This part joins the trailing nose wheel of a robotic lawn mower to its swivel.

- Datum: the upright swivel axis, at lawn level.
- Swivel: two bearings of 8 mm bore, at heights of 107 to 114 mm and 122 to 129 mm. The chassis closes the space above at 143 mm.
- Wheel: 90 mm in diameter, 55 mm wide, centred 26 mm behind the swivel axis at a height of 45 mm. It has two bearings of 8 mm bore, each from 4 to 11 mm off its middle.
- Collars: two rings, 8 mm bore, 12 mm outside and 3 mm long, are welded to this part after bending. One lies under the lower swivel bearing, at heights of 104 to 107 mm; the other lies beside the wheel's bearings, 11 to 14 mm off the wheel's middle, on the side where this part comes down. A spacer parts the inner rings of each set.
- Both sets of bearings must come off for repair.
- Load: 83 N upward at the wheel, when the mower is set down on its nose.
- It swivels all round, in wet grass and grit.
- 20,000 a year.

Both sets of bearings have an 8 mm bore, so one 8 mm rod can be stem, arm and axle, with no joint to loosen. Three right-angle bends take it down one side of the wheel only, which lets the wheel slide off the other end.

The side leg stands 35 mm from the middle. That leaves 3.5 mm to the wheel's face, and the cross-piece above clears the wheel's rim by about 5.6 mm. The load's longest lever is √(35² + 26²) = 44 mm, so 83 N gives about 3,600 N mm and 72 N/mm² in the rod. Stainless 304 yields above 200 N/mm², which leaves room for knocks, and it needs no coating in wet grass.

All bends share one 8 mm radius, so one bending tool does. Each end runs 12 mm past its last bearing for a nut, which clamps the inner rings and their spacer against the collar. The lower swivel collar also passes the wheel's load into the bearings, as the plain rod would slide up through them.

The model, in CadQuery:

```python
"""Caster stem."""

import cadquery as cq

TRAIL = 26
CASTER_R = 45
ROD_D = 8
ROD_X = 35
ROD_Z = 93
ROD_BEND = 8
ROD_END = -23
ROD_TOP = 141
STEM_PATH = [(ROD_END, TRAIL, CASTER_R), (ROD_X, TRAIL, CASTER_R), (ROD_X, 0, ROD_Z), (0, 0, ROD_Z), (0, 0, ROD_TOP)]

path = cq.Wire.makePolygon([cq.Vector(*p) for p in STEM_PATH]).fillet(ROD_BEND)
stem = cq.Workplane("YZ", origin=STEM_PATH[0]).circle(ROD_D / 2).sweep(path)

result = stem
```
